One driven wheel of a heavy transporter turns on a fixed axle that is bolted to a gear case. Distances run outward from the floor of the case's recess.
- The recess is 150 mm across and 10 mm deep. Six M12 screws, class 12.9, come through the case from behind on a 120 mm circle.
- A gear with a 140 mm bore turns from 18 mm outward.
- Two taper roller bearings, 70 mm bore, back to back, occupy 69 to 200 mm. A lock nut M70 x 2, 12 mm thick, sets them.
- The wheel's middle is at 165 mm.

The wheel carries 61 kN, and 123 kN when its twin hangs over a hole. Grease inside, sealed. Annual need is 120.

The worst section is the 70 mm seat at the inner bearing's shoulder, 96 mm from the wheel's middle: 123 kN x 96 mm over 33,700 mm³ makes 350 MPa. That calls for 42CrMo4, bought at 30 HRC, so nothing has to be hardened after turning. The bearing seats are ground.

The corner between this seat and the collar has a 1.5 mm radius, which the bearing's own 2 mm corner clears. A sharp corner would raise the everyday 174 MPa (61 kN x 96 mm over 33,700 mm³) about threefold, enough to start a fatigue crack; the radius holds the rise to about 2.3 times.

Axle and flange are one piece. The flange is 16 mm thick, which gives the M12 threads their length and stays 2 mm short of the gear. Its 149.92 mm rim sits in the recess, so the screws see no shear. The tilting moment of 20 kN m pulls each of the two lowest screws with about 60 kN, under the 82 kN proof load of their class.

From the flange a cone runs down to an 84 mm collar, which stops the inner bearing. The thread ends 2 mm beyond the nut.

CAD program (build123d, mm):

```python
"""Stub axle. z runs outward from the case's back, which lies 30 mm behind the recess's floor."""

import math
from build123d import *

CASE_BASE = 40
AXLE_FLANGE_D, AXLE_FLANGE_T, AXLE_SUNK, AXLE_PCD, AXLE_COLLAR = 150, 16, 10, 120, 84
BEARING_D = 70
SEAT_R = 1.5  # in the corner at the inner bearing's shoulder; the bearing's own corner is 2
BEARING_Z = (99, 230)
AXLE_END = 244
LEAD_IN = 1
DOWN = (Align.CENTER, Align.CENTER, Align.MAX)


def polar(radius, angle):
    return radius * math.cos(math.radians(angle)), radius * math.sin(math.radians(angle))


def circle_of(pcd, count, start=0):
    return [polar(pcd / 2, start + 360 * k / count) for k in range(count)]


def outline(points):
    """A polygon of (x, y) or (x, y, corner radius)."""
    if sum(a[0] * b[1] - a[1] * b[0] for a, b in zip(points, points[1:] + points[:1])) < 0:
        points = points[::-1]
    with BuildSketch() as sketch:
        Polygon(*[p[:2] for p in points], align=None)
        for x, y, radius in (p for p in points if len(p) > 2):
            fillet(sketch.vertices().sort_by_distance((x, y, 0))[0], radius)
    return sketch.sketch


def chamfered(profile):
    """(radius, z) corners of a turned profile that is given as (diameter, z) or (diameter, z, chamfer)."""
    points = [Vector(p[0] / 2, p[1]) for p in profile]
    corners = []
    for k, p in enumerate(profile):
        ends = (points[k - 1], points[(k + 1) % len(points)])
        corners += [points[k] + (end - points[k]).normalized() * p[2] for end in ends] if len(p) > 2 else [points[k]]
    return [(v.X, v.Y) for v in corners]


def turned(profile):
    return Plane.XZ * outline(chamfered(profile))


def groove(outer, base, z, width):
    return [(outer, z), (base, z), (base, z + width), (outer, z + width)]


def top(z):
    return Plane.XY.offset(z)


def holes(plane, points, d, depth, lead_in=0):
    with Locations(*[plane.location * Pos(*p) for p in points]):
        Cylinder(d / 2, depth, align=DOWN, mode=Mode.SUBTRACT)
        if lead_in:
            Cone(d / 2, d / 2 + lead_in, lead_in, align=DOWN, mode=Mode.SUBTRACT)


AXLE_SCREWS = circle_of(AXLE_PCD, 6)
AXLE_BACK, THREAD_Z = CASE_BASE - AXLE_SUNK, BEARING_Z[1] + 1
AXLE = [(0, AXLE_BACK), (AXLE_FLANGE_D - 0.08, AXLE_BACK, LEAD_IN), (AXLE_FLANGE_D - 0.08, AXLE_BACK + AXLE_FLANGE_T, 0.5), (AXLE_COLLAR + 8, AXLE_BACK + AXLE_FLANGE_T), (AXLE_COLLAR, AXLE_BACK + AXLE_FLANGE_T + 8),
        (AXLE_COLLAR, BEARING_Z[0], 0.5), (BEARING_D - 0.02, BEARING_Z[0]), *groove(BEARING_D - 0.02, BEARING_D - 3.2, THREAD_Z - 5, 5)[:3], (BEARING_D, THREAD_Z), (BEARING_D, AXLE_END, 1.6), (0, AXLE_END)]  # M70 x 2

with BuildPart() as axle:
    revolve(turned(AXLE), Axis.Z)
    fillet(axle.edges().sort_by_distance((-BEARING_D / 2, 0, BEARING_Z[0]))[0], SEAT_R)
    holes(top(AXLE_BACK + AXLE_FLANGE_T), AXLE_SCREWS, 12, AXLE_FLANGE_T)

result = axle.part
```
